This plate ties a fan motor, its fixed axle and three struts together in a drone's duct. With the strut fittings at 180° and ±60°, each offers two M8 threads, 105 mm out from the fan's axis and 30 mm to either side of the strut's line.

The axle has a 46 mm pilot and four M6 threads on a 64 mm circle. The motor's stator has a 258 mm bore that must be centred, and its foot, a flat ring with a 196 mm bore, is clamped by the same M8 screws. Its terminal box, 38 x 44 mm, passes through at 0°, from 80 to 118 mm out. A 5 mm sensor lead passes 55 mm from the axis, at 90°. Cooling air must get through as well. One motor gives up to 1,900 N of thrust and 260 Nm. Annual need: 192.

Everything that meets here is flat or round and lies in one plane, so a 6 mm disc of 6061-T6 does the job. Its rim is 257.5 mm across and centres the stator with 0.25 mm a side, which saves a separate ring.

The motor's torque goes through the six M8 screws, 109 mm from the axis: 260 / (0.109 x 6) = 398 N each. The thrust goes from the axle through four M6 screws, 475 N each. The middle hole is 46.3 mm, to slip over the axle's pilot.

The struts take three sectors, and the openings lie in the other three. One is a 41 x 47 mm window for the terminal box, and two are slots of 80 x 40 mm for air. The stator's foot covers these slots from 98 mm out. With their middles 96 mm from the axis, only about 1,370 of each one's 2,860 mm² would stay open, so they lie at 86 mm: that leaves about 2,160 mm² each, and still clears the sensor's 130 mm ring by 1 mm. The sensor's lead has a 12 mm hole. All of it is through-cut by laser, and the plate is black anodised.

The model, in CadQuery:

```python
"""Hub plate."""

import math
import cadquery as cq

CLEAR = {3: 3.4, 4: 4.5, 5: 5.5, 6: 6.6, 8: 9, 10: 11, 12: 13.5}
STRUT_FROM = 90
STRUT_ANGLES = (180, 60, -60)
SOCKET = (100, 84, 30)
SOCKET_SCREWS = 60
HUB_PLATE_D = 257.5
HUB_PLATE = 6
TERMINAL = (80, 118, 44, 42)  # the stator's terminal box: from, to, wide, deep
AXLE_CIRCLE = 64
AXLE_PILOT = 46


def sin(degrees):
    return math.sin(math.radians(degrees))


def cos(degrees):
    return math.cos(math.radians(degrees))


MOTOR_BOLTS = [(r * cos(a) - t * sin(a), r * sin(a) + t * cos(a)) for a in STRUT_ANGLES
               for r, t in ((STRUT_FROM + SOCKET[2] / 2, way * SOCKET_SCREWS / 2) for way in (1, -1))]
RESOLVER_LEAD = (0, 55)

terminal_opening = (
    cq.Workplane("XY")
    .box(TERMINAL[1] - TERMINAL[0] + 3, TERMINAL[2] + 3, HUB_PLATE, centered=(True, True, False))
    .edges("|Z").fillet(3)
    .translate((sum(TERMINAL[:2]) / 2, 0, 0))
)

result = (
    cq.Workplane("XY")
    .circle(HUB_PLATE_D / 2)
    .extrude(HUB_PLATE)
    # cooling air; further out, the stator's foot would cover more of it
    .polarArray(86, 120, 120, 2).slot2D(80, 40, 90).cutThruAll()
    .cut(terminal_opening)
    .pushPoints([RESOLVER_LEAD]).circle(6).cutThruAll()
    .pushPoints([(0, 0)]).circle((AXLE_PILOT + 0.3) / 2).cutThruAll()
    .polarArray(AXLE_CIRCLE / 2, 45, 360, 4).circle(CLEAR[6] / 2).cutThruAll()
    .pushPoints(MOTOR_BOLTS).circle(CLEAR[8] / 2).cutThruAll()
)
```
